Several devices on a robot's chest share this level crossbar, fixed to a square spine at x = 0 by one M3 screw on the centre line; the rear upright and the display hanger, which are bolted to other bars too, keep it from turning. On its front, which must lie 9.5 mm ahead of the spine's face, sit the top of a large display (M3 at x = -226 and -118, 3 mm above the centre line) and a controller board (M2.5 at 31.2, 3.1 mm below, and at 79.5, 3.2 mm above). Behind it, M3 screws on the centre line hold a rear upright at -65, a sensor plate at 97 and 121, a display hanger at 158 and a lamp stalk at 172. The display unit weighs roughly 0.6 kg, half of it borne here. Another bar's edge runs 7 mm above the centre line. Need: one a year, indoors.

Ten fixings at several heights have to fit in one narrow bar. The display and controller holes lie about 3 mm off the centre line. In a bar 9.5 mm high, a 3.4 mm hole there would almost break the edge. At 12.7 mm high it keeps about 1.65 mm of metal, and the bar's top still clears its neighbour by 0.65 mm.

The thickness follows from the display's plane: solid bar of 9.525 mm fills the distance from the spine, so no spacers are needed there. It also makes the bar stiff. Three newtons of display 172 mm out bend it by 0.5 N m, or about 2 MPa.

I saw it from aluminium flat, 451 mm long, and drill all holes straight through in one jig, so that devices on both faces line up. It weighs about 145 g and stays bare.

The model, in CadQuery:

```python
"""Board bar. It runs along z, and z = 0 is its end at the brief's x = -233; y points down from the centre line, and x to the front."""

import cadquery as cq

SIDES = (-1, 1)
STRIP = 12.7
THIN = 9.525
CLEAR = {2: 2.4, 2.5: 2.9, 3: 3.4, 4: 4.5, 6: 6.6}  # ISO 273 clearance holes
BOARD_Z = 1702
UPRIGHT_X = -65
BEZEL_X = -172
BEZEL_Z = 1613
BEZEL_HOLES = (108, 184)
TFT_X = 158
MEGA_AT = (82, 1608.7)
UNO_HOLES = [(13.97, 2.54), (15.24, 50.8), (66.04, 7.62), (66.04, 35.56)]  # the Arduino hole pattern
MEGA_HOLES = [*UNO_HOLES, (90.17, 50.8), (96.52, 2.54)]
MEGA_BOLTS = [(MEGA_AT[0] - y, MEGA_AT[1] + x) for x, y in MEGA_HOLES[4:]]
SONAR_X = 109
SONAR_BOLTS = 24
STALK_X = 172

BEZEL_BOLTS = [(BEZEL_X + a * BEZEL_HOLES[0] / 2, BEZEL_Z + b * BEZEL_HOLES[1] / 2) for b in SIDES for a in SIDES]
START, END = -233, 218

# Hole places as (across, along) the bar
M3_HOLES = [
    *((BOARD_Z - z, x - START) for x, z in BEZEL_BOLTS[2:]),
    *((0, x - START) for x in (UPRIGHT_X, 0, SONAR_X - SONAR_BOLTS / 2, SONAR_X + SONAR_BOLTS / 2, TFT_X, STALK_X)),
]
M2_5_HOLES = [(BOARD_Z - z, x - START) for x, z in MEGA_BOLTS]


def drills(places, d):
    return cq.Workplane("YZ").pushPoints(places).circle(d / 2).extrude(THIN, both=True)


result = (
    cq.Workplane("XY")
    .rect(THIN, STRIP)
    .extrude(END - START)
    .cut(drills(M3_HOLES, CLEAR[3]))
    .cut(drills(M2_5_HOLES, CLEAR[2.5]))
)
```
